- Carries a small ball castor under the front of a cart and lets it rise 6 mm against springs.
- Datum, at its lowest position: z = 0 is the castor's mounting face; x = 0 is the sliding plane, x pointing forward.
- Guides: two fixed 8 mm bushes along x at z = 19 and z = 69. The space between their 15 mm washers runs from x = 0 to 3.4. The upper bush may sit 1 mm high or low.
- Castor: 18 mm cup centred at x = −12; M3 screws from below at y = ±15.5, their tips ending at z = 7.
- Two springs of 9.4 mm stand round those tips and press down with 11 to 13 N each.
- A rail lies above, from x = −22 to −2, its underside at z = 9. Two pockets in it, 10 mm wide and 12.4 mm deep, stand over the M3 screws and take the springs and the screws' tips.
- The lower guide must stop the downward travel, and the rail the upward, with a 200 N knock.
- 20 a year.

A sliding leg and a foot for the castor make an angle, so it is laser-cut from 3 mm S235 and bent once. The sheet has 0.4 mm of play between the washers. Black paint protects it.

Castor and springs share one line under the rail. Once the ball carries their load, the springs therefore don't bend the leg, and a knock goes from the foot's top straight into the rail after 6 mm. The foot is 42 mm wide, for the two tapped M3 holes.

Both slots are 8.4 mm wide. The lower one's top edge hangs on its bush and is the down stop. The travel alone would end this slot about 3 mm above the bend, where bending would distort it, so it runs on through the bend into the foot.

The upper slot only guides. It has 1 mm to spare at each end for the bush's position, so the stops stay where they are meant to be. The leg is 24 mm wide, which leaves 7.8 mm beside each slot.

CAD program (OpenSCAD, mm):

```openscad
// Castor bracket. The leg's inner face lies at x = 0; the castor hangs under the foot at z = 0.

$fn = 96;

PROFILE = 20;
FRAME_L = 250;
FRAME_LOW = 25;
LOW_Z = FRAME_LOW + PROFILE / 2;
MIDDLE_Z = 85;
POST_X = (FRAME_L - PROFILE) / 2;
THICK = 3;
CORNER_R = 3;
LEG_R = 3;
RAIL_PLAY = 2;  // lengthens the upper slot, whose bush may sit 1 mm high or low
CASTOR_H = 15;
CASTOR_HOLES = 31;
CASTOR_LIFT = 1;  // on a level floor the ball runs clear
FOOT_Z = CASTOR_H + CASTOR_LIFT;
CASTOR_TRAVEL = FRAME_LOW - FOOT_Z - THICK;  // until the foot meets the rail; the start of a 5% ramp takes 3.8 of these 6
LEG_W = 24;
LEG_H = 79;
GUIDE_D = 8;
GUIDE_T = 1;
GUIDE_PLAY = 0.4;
LEG_X = FRAME_L / 2 + 2 * GUIDE_T;
LEG_SLOT = GUIDE_D + GUIDE_PLAY;
UPPER_SLOT = [MIDDLE_Z - FOOT_Z - CASTOR_TRAVEL - RAIL_PLAY / 2, MIDDLE_Z - FOOT_Z + RAIL_PLAY / 2];  // centres of its ends, over the foot
LOWER_SLOT_TOP = LOW_Z - FOOT_Z - GUIDE_PLAY / 2;  // its top hangs on the bush and is the stop
SLOT_IN_FOOT = 4;  // the lower slot runs on through the bend
FOOT_L = 22;
FOOT_W = 42;
FOOT_NECK = 6;
FOOT_X = POST_X - LEG_X;  // the ball lies under the rail, in line with the springs
SIDES = [-1, 1];
eps = 0.01;

function arc(c, r, from, to) =
    let (n = $fn / 4)
    [for (i = [0:n]) let (a = from + (to - from) * i / n) c + r * [cos(a), sin(a)]];

// The side view of a strip whose leg stands on x = 0 to THICK, and whose foot runs to -x.
module bent_angle(foot, leg) {
    bend = [-LEG_R, THICK + LEG_R];
    polygon(concat(
        [[-foot, 0]],
        arc(bend, LEG_R + THICK, -90, 0),
        [[THICK, leg], [0, leg]],
        arc(bend, LEG_R, 0, -90),
        [[-foot, THICK]]
    ));
}

// The front view of the leg, with its upper corners rounded.
module leg_front() {
    hull() {
        translate([-LEG_W / 2, -1])
            square([LEG_W, 1]);
        for (s = SIDES)
            translate([s * (LEG_W / 2 - CORNER_R), LEG_H - CORNER_R])
                circle(CORNER_R);
    }
}

module leg() {
    intersection() {
        rotate([90, 0, 0])
            linear_extrude(LEG_W + 2, center = true)
                bent_angle(FOOT_NECK + eps, LEG_H + 1);
        translate([-FOOT_L, 0, 0])
            rotate([90, 0, 90])
                linear_extrude(FOOT_L + THICK + 1)
                    leg_front();
    }
}

module foot() {
    linear_extrude(THICK)
        difference() {
            translate([-(FOOT_L + FOOT_NECK) / 2, 0])
                offset(r = CORNER_R)
                    square([FOOT_L - FOOT_NECK - 2 * CORNER_R, FOOT_W - 2 * CORNER_R], center = true);
            for (s = SIDES)
                translate([FOOT_X, s * CASTOR_HOLES / 2])
                    circle(1.5);
        }
}

module slot(low, high) {
    translate([-SLOT_IN_FOOT, 0, 0])
        rotate([90, 0, 90])
            linear_extrude(SLOT_IN_FOOT + THICK + eps)
                hull()
                    for (z = [low, high])
                        translate([0, z])
                            circle(d = LEG_SLOT);
}

difference() {
    union() {
        leg();
        foot();
    }
    slot(UPPER_SLOT[0], UPPER_SLOT[1]);
    slot(-LOWER_SLOT_TOP, LOWER_SLOT_TOP);
    // runs the full height, and so grazes the leg's inner face
    translate([-SLOT_IN_FOOT, 0, -1])
        cylinder(d = LEG_SLOT, h = LEG_H + 2);
}
```
